A workshop dividing fixture needs a plate for its name and serial number, on the side of its cylindrical iron barrel.

- The barrel is 67 mm in diameter. The plate lies against it.
- Four rivets hold it: 1.4 mm shanks with ridges to 1.5 mm, heads 2.4 mm across and 0.8 mm high. From the plate's centre they sit 24.2 mm each way along the barrel and 19° each way round it.
- A pin's head is drawn past above the plate, 35.5 mm from the barrel's axis. Plate and rivet heads must stay below it.
- Along the barrel there is room for 30 mm each way from the centre.
- Oil, coolant and wiping with rags; no load.
- 3,000 a year.

Height is the tight limit. The barrel's surface is at 33.5 mm and the pin's head passes at 35.5 mm, so plate and rivet head share 2 mm. A 0.5 mm plate brings the rivet heads to 34.8 mm and leaves 0.7 mm.

Soft 1050 aluminium rolls easily to the barrel's radius and doesn't rust under coolant. The blank is laser-cut with its holes, rolled, then painted black. Paint alone would leave it blank, so the name and serial number are then laser-engraved through the paint, down to the bright aluminium, before the plate is riveted on. They run along the plate in two lines of 3 mm letters, within the middle 10 mm of its width. There the curve drops by less than 0.4 mm, so the laser stays in focus. The engraving takes off only paint, so the model has no lettering.

At 52 x 26 mm the plate reaches 1.8 mm past the rivet centres on every side. The holes are 1.8 mm, which passes the 1.5 mm ridges with some play for the pattern drilled in the barrel, and stays well under the 2.4 mm heads. That leaves 0.9 mm of metal at the edge, enough for a plate that carries no load. The corners are rounded to 1.5 mm so that they don't catch a rag.

The model, in build123d:

```python
"""Nameplate. Rolled to the barrel, about z; its middle lies on +x."""
# Name and serial number are laser-engraved through the black paint, and have no shape here

from math import degrees
from build123d import *

BARREL_D = 67
PLATE_L = 52
PLATE_W = 26
PLATE_T = 0.5
PLATE_CORNER = 1.5
RIVET_EDGE = 1.8
RIVET_HOLE_D = 1.8
PLATE_MID_R = (BARREL_D + PLATE_T) / 2
RIVET_SITES = [(u * (PLATE_L / 2 - RIVET_EDGE), v * degrees((PLATE_W / 2 - RIVET_EDGE) / PLATE_MID_R))
               for u in (-1, 1) for v in (-1, 1)]  # along the plate, and degrees round it


def radial(r, z, angle=0):
    """A place on a round piece, with its z pointing outward."""
    return Rot(0, 0, angle) * Location((r, 0, z), (0, 90, 0))


span = degrees(PLATE_W / PLATE_MID_R)
with BuildPart() as plate:
    with BuildSketch(Plane.XZ.rotated((0, 0, -span / 2))):
        with Locations((PLATE_MID_R, 0)):
            Rectangle(PLATE_T, PLATE_L)
    revolve(axis=Axis.Z, revolution_arc=span)
    fillet(plate.edges().sort_by(SortBy.LENGTH)[:4], PLATE_CORNER)
    with Locations([radial(PLATE_MID_R, z, angle) for z, angle in RIVET_SITES]):
        Cylinder(RIVET_HOLE_D / 2, 2 * PLATE_T, mode=Mode.SUBTRACT)

result = plate.part
```
